This fitting closes the upper end of a braided air muscle that bends a prosthetic elbow. It feeds the muscle with air and hangs it from a pivot.

- Pivot block: a flat seat 12.7 mm long and 4.7 mm wide, with an M5 thread running 9.4 mm through the block. Take the seat as datum.
- Air supply: a 4 × 2.5 mm flexible tube, pushed on beyond the block's far side.
- Bladder: latex tube, 9 mm bore and 10 mm outside.
- Sleeve over it: polyester braid, 11 mm outside when on the bladder.
- Hose clamp: 7 mm wide, closing to 11 mm, its near edge 0.5 mm below the seat.
- Load: 450 N of pull at 4 bar, with the muscle at full length. Neither braid nor bladder may creep off.
- Ten a year, used dry and indoors.

Two soft layers must hold 450 N under one narrow clamp, so each gets its own land. The braid is squeezed straight onto a 10.08 mm land with two grooves. The bladder starts 4.5 mm down, on a 9.3 mm land. Below the clamp both pass over an 11.5 mm bead. That is wider than the clamp's 11 mm bore, so the pull draws them tighter.

Everything is round about one axis, so I turn it from free-cutting brass and drill it from both ends. The M5 stem is 10 mm long and just clears the block. A 7 mm barb follows it for the air tube.

The weakest section is the thread relief, 3.8 mm across with a 2 mm bore: 450 N / 8.2 mm² = 55 MPa, which brass carries easily. In the barb the bore narrows to 1.6 mm, because 2 mm would leave only 0.4 mm of wall at its 2.8 mm neck. Inside the land it opens to 5.5 mm.

The part in build123d (millimetres):

```python
"""Biceps inlet."""

import math
from build123d import *

Z = Vector(0, 0, 1)
CUT = Mode.SUBTRACT


def sin(degrees):
    return math.sin(math.radians(degrees))


def cos(degrees):
    return math.cos(math.radians(degrees))


def hole(at, along, d, depth, **more):
    """A drilled hole, from its mouth."""
    return dict(at=Vector(at), along=Vector(along), d=d, depth=depth, **more)


MEDIUM = (9, 10, 11)
CLAMP_W = 7.5
BRAID_LAND = 4.5
LAND_GROOVE = (0.9, 0.4)
LAND_GROOVES = (-1.4, -3.2)
BRAID_GRIP = 0.08
BLADDER_GRIP = 0.3
BEAD = (1.1, -8.8, -9.4)
LAND = 10
AIR_BORE, LAND_BORE = 2, (5.5, 6.5)
STEM_M = 5
BARB = (3, 7, 1.6)
BICEPS_STEM = 10


def outline(points, radii=None):
    """A flat face through points, with a radius at the corners that have one."""
    with BuildSketch() as sketch:
        area = sum(a[0] * b[1] - a[1] * b[0] for a, b in zip(points, [*points[1:], points[0]]))
        Polygon(*(points if area > 0 else points[::-1]), align=None)
        for point, r in zip(points, radii or ()):
            if r:
                fillet(sketch.vertices().sort_by_distance((*point, 0))[0], r)
    return sketch.sketch


def turned(points, radii=None, mode=Mode.ADD, at=Location()):
    """Revolves a half section (radius, z) about z."""
    revolve(at * (Plane.XZ * outline(points, radii)), Axis.Z.located(at), mode=mode)


def drill(holes):
    for h in holes:
        r, depth = h.get("ream", h["d"]) / 2, h["depth"]
        point = 0 if h.get("angle") == 180 else h["d"] / 2 * cos(59) / sin(59)
        wall = [(r, depth)]
        if "tap" in h:
            wall += [(r, h["tap_depth"]), (r := h["tap"] / 2, h["tap_depth"])]
        if "countersink" in h:
            wall += [(r, h["countersink"] / 2 - r), (r := h["countersink"] / 2, 0)]
        turned([(0, -1), (0, depth + point), *wall, (r, -1)], mode=CUT, at=Plane(h["at"], z_dir=h["along"]).location)


def land(size):
    """From the outer face down to the nose, without the grooves."""
    (height, rise, fall), braid_, bladder_ = BEAD, (size[1] + BRAID_GRIP) / 2, (size[0] + BLADDER_GRIP) / 2
    return [(braid_, 0), (braid_, 0.4 - BRAID_LAND), (bladder_, -BRAID_LAND), (bladder_, -CLAMP_W), (bladder_ + height, rise), (bladder_ + height, fall), (bladder_ + height - 0.5, -LAND)]


def stem(length, shoulder=0):
    r = STEM_M / 2
    return [(x, shoulder + z) for x, z in ((r - 0.6, length), (r, length - 0.6), (r, 1.5), (r - 0.6, 1.5), (r - 0.6, 0))]


def barbed_stem(length):
    """A threaded stem that ends in a barb for 4 x 2.5 tube."""
    d, long, _ = BARB
    return [(d / 2 - 0.3, length + long), (d / 2 + 0.1, length + long - 2.5), (d / 2 + 0.1, length + long - 3), (d / 2 - 0.1, length + long - 3), (d / 2 - 0.1, length), *stem(length)]


def air_bore(end):
    """A wide bore in the land, and a narrow one up to z = end."""
    return [hole((0, 0, -LAND), Z, *LAND_BORE), hole((0, 0, -LAND), Z, AIR_BORE, LAND + end)]


BICEPS_INLET_BORES = [*air_bore(BICEPS_STEM - 1), hole((0, 0, BICEPS_STEM + BARB[1]), -Z, BARB[2], BARB[1] + 1)]
top = barbed_stem(BICEPS_STEM)
size = MEDIUM
holes = BICEPS_INLET_BORES

w, depth = LAND_GROOVE
r = land(size)[0][0]
with BuildPart() as part:
    turned([(0, top[0][1]), *top, *land(size), (0, -LAND)])
    for z in LAND_GROOVES:
        turned([(r - depth, z - w / 2), (r + 1, z - w / 2), (r + 1, z + w / 2), (r - depth, z + w / 2)], mode=CUT)
    drill(holes)

result = part.part
```
